Two of these hold a valve's centring spring between them, facing each other, and also act as its end stops. That makes 6,000 a year.

- They sit in a greased 32 mm chamber with flat seats 26 mm apart, one cup on each seat at rest.
- The spring is 29 mm outside and 23.4 mm inside, and must be 23 mm long at rest.
- The spool's 9 mm tail runs through both. Its 18 mm shoulder pushes one cup and a 12 mm washer with a 10 mm screw head pushes the other. At rest each pushing face is 8.5 mm inward from the nearer seat and must just touch its cup, within 0.02 mm.
- Either cup is carried along by the spool, and the two must meet after 5 mm.
- When they meet they pass on 2.5 kN.

Both positions can take the same cup if its bore accepts the larger of the two pushers, the 18 mm shoulder. The bore is therefore 18.5 mm, 8.5 mm deep, and ends in a 2 mm web with a 9.4 mm hole for the tail.

The length follows from the stop: (26 - 5) / 2 = 10.5 mm. A 1.5 mm flange at each end leaves the spring its 23 mm. The flange is 30 mm across, 1 mm clear of the chamber all round, and the 22.5 mm barrel guides the spring from inside.

On the barrel's 129 mm², 2.5 kN gives only 19 MPa. The web bends when the washer pushes, so a load test must prove it. Free-cutting 11SMnPb30 suits turning and parting from bar. The flange face and the inner seat are cut in one chucking, because the 8.5 mm between them sets the valve's neutral. Phosphate helps to hold the grease.

CAD program (build123d, mm):

```python
"""Spring cup."""

from build123d import *

BODY_L = 100
END = BODY_L / 2
REAR_DEPTH = 17
POCKET_DEPTH = 9
STROKE = 5
CUP_D, CUP_BARREL, CUP_BORE, CUP_HOLE, CUP_FLANGE, CUP_WEB, CUP_LEAD = 30, 22.5, 18.5, 9.4, 1.5, 2, 0.3
PACK_FRONT, PACK_REAR = REAR_DEPTH - END, -END - POCKET_DEPTH
CUP_L = (PACK_FRONT - PACK_REAR - STROKE) / 2
CUP_SEAT = CUP_L - CUP_WEB
LOW = (Align.CENTER, Align.CENTER, Align.MIN)

with BuildPart() as cup:
    Cylinder(CUP_D / 2, CUP_FLANGE, align=LOW)
    Cylinder(CUP_BARREL / 2, CUP_L, align=LOW)
    chamfer(cup.edges().sort_by(Axis.Z)[-1], 0.5)
    Cylinder(CUP_BORE / 2, CUP_SEAT, align=LOW, mode=Mode.SUBTRACT)
    Hole(CUP_HOLE / 2)
    chamfer(cup.edges().filter_by(GeomType.CIRCLE).group_by(SortBy.RADIUS)[0], CUP_LEAD)

result = cup.part
```
